Three of these swing freely on the disc of a robotic mower and cut a circle of 180 mm. Each hangs on a 6 mm shoulder, 63.5 mm from the spindle, with 1.1 mm of height between the screw's head and its seat. The disc above is 148 mm across, and its rim is 3 mm above the screw's head. It runs at 2,800 rpm, either way round, through wet grass; on a stone the blade has to swing back out of harm. Owners replace blades themselves, so they must cost little. The mowers alone take 120,000 a year, before spares.

A cheap spare in these numbers is a stamping: 0.7 mm strip of stainless 420, blanked, pierced and hardened to 50 HRC.

The blade is 35 x 18 mm, with its eye 9 mm from one end. Its outer corners then reach √(89.5² + 9²) = 89.95 mm, just inside the 180 mm circle. Folded right back, it lies within 73.1 mm of the spindle, behind the disc's 74 mm edge.

Both long edges are ground to 20°, so the disc can turn either way and both edges wear.

The blade weighs about 2.9 g and is pulled outward with some 18 N, enough to hold it out in grass but not against a stone. The 6.3 mm hole and 0.4 mm of free height let it swing.

CAD program (FreeCAD, mm):

```python
"""Blade. About its eye; both long edges cut, so that the disc may run either way."""

import math
import FreeCAD as App
import Part
from FreeCAD import Vector


def tan(degrees):
    return math.tan(math.radians(degrees))


BLADE_L = 35
BLADE_W = 18
BLADE_T = 0.7
BLADE_EYE = 9
BLADE_BEVEL = 20
SHOULDER_D = 6

bevel = BLADE_T / tan(BLADE_BEVEL)
profile = Part.makePolygon([
    Vector(-BLADE_EYE, -BLADE_W / 2, 0),
    Vector(-BLADE_EYE, BLADE_W / 2, 0),
    Vector(-BLADE_EYE, BLADE_W / 2 - bevel, BLADE_T),
    Vector(-BLADE_EYE, bevel - BLADE_W / 2, BLADE_T),
    Vector(-BLADE_EYE, -BLADE_W / 2, 0),
])
blade = Part.Face(profile).extrude(Vector(BLADE_L, 0, 0))
eye = Part.makeCylinder(SHOULDER_D / 2 + 0.15, BLADE_T + 2, Vector(0, 0, -1))
blade = blade.cut(eye)

result = blade
Part.show(result)
```
